Our camera drone clamps its eight arms between two flat hub plates. Each arm is a square aluminium tube, 10.0 mm outside with a 1.2 mm wall. At 80 mm from the hub's centre an M3 bolt passes through both plates on either side of the arm, its axis 7.6 mm from the arm's centre line. I need the piece that goes round each of these bolts, between the plates.

It has two jobs. It keeps the arm from swinging sideways, and it limits how far the plates can squeeze the tube. A squeeze of 0.1 mm is the grip we want; beyond that the wall would dent. Count on 1,000 N from a tightened bolt. The upper plate is lowered over the standing bolts during assembly. Sixteen go into a drone, so 3,200 a year.

The length follows from the squeeze: a 10.0 mm tube less 0.1 mm gives 9.9 mm. The plates grip the arm first and then land on the sleeve.

The outside diameter follows from the arm. Its flank is 5.0 mm from the centre line and the bolt 7.6 mm, so a radius of 2.6 mm just touches it. At 5.2 mm diameter, the two sleeves hold the arm between them.

The bore is 3.4 mm, an easy fit over M3. One end has a 0.3 mm chamfer outside and 0.15 mm in the bore. That end has the smallest area, 5.9 mm², so 1,000 N gives 170 MPa, against about 275 for 6061-T6.

A plain ring in these numbers suits bar turning: drill, chamfer and part off. The parted end is left with a burr, which would hold the plates off and eat into the 0.1 mm grip, so it must be deburred at rim and bore. It needs no other second operation, which keeps 3,200 pieces cheap.

The part in build123d (millimetres):

```python
"""Rim sleeve."""

from build123d import *

LEAD_IN = 0.3
ARM = 10
SLEEVE_D = 5.2
SLEEVE_BORE = 3.4
SLEEVE_GRIP = 0.1
RIM_SLEEVE_L = ARM - SLEEVE_GRIP
ON_FLOOR = (Align.CENTER, Align.CENTER, Align.MIN)


def end_circles(part, radius):
    """The circular edges of one radius on a piece's lowest and highest faces."""
    levels = part.edges().filter_by(GeomType.CIRCLE).group_by(Axis.Z)
    return [edge for edge in levels[0] + levels[-1] if abs(edge.radius - radius) < 0.001]


def bush(outside, bore, length):
    with BuildPart() as ring:
        Cylinder(outside / 2, length, align=ON_FLOOR)
        chamfer(ring.edges().sort_by(Axis.Z)[-1], 0.3)
        Hole(bore / 2)
    return ring.part


length = RIM_SLEEVE_L

blank = bush(SLEEVE_D, SLEEVE_BORE, length)
with BuildPart() as ring:
    add(blank)
    chamfer(end_circles(ring.part, SLEEVE_BORE / 2)[-1], LEAD_IN / 2)

result = ring.part
```
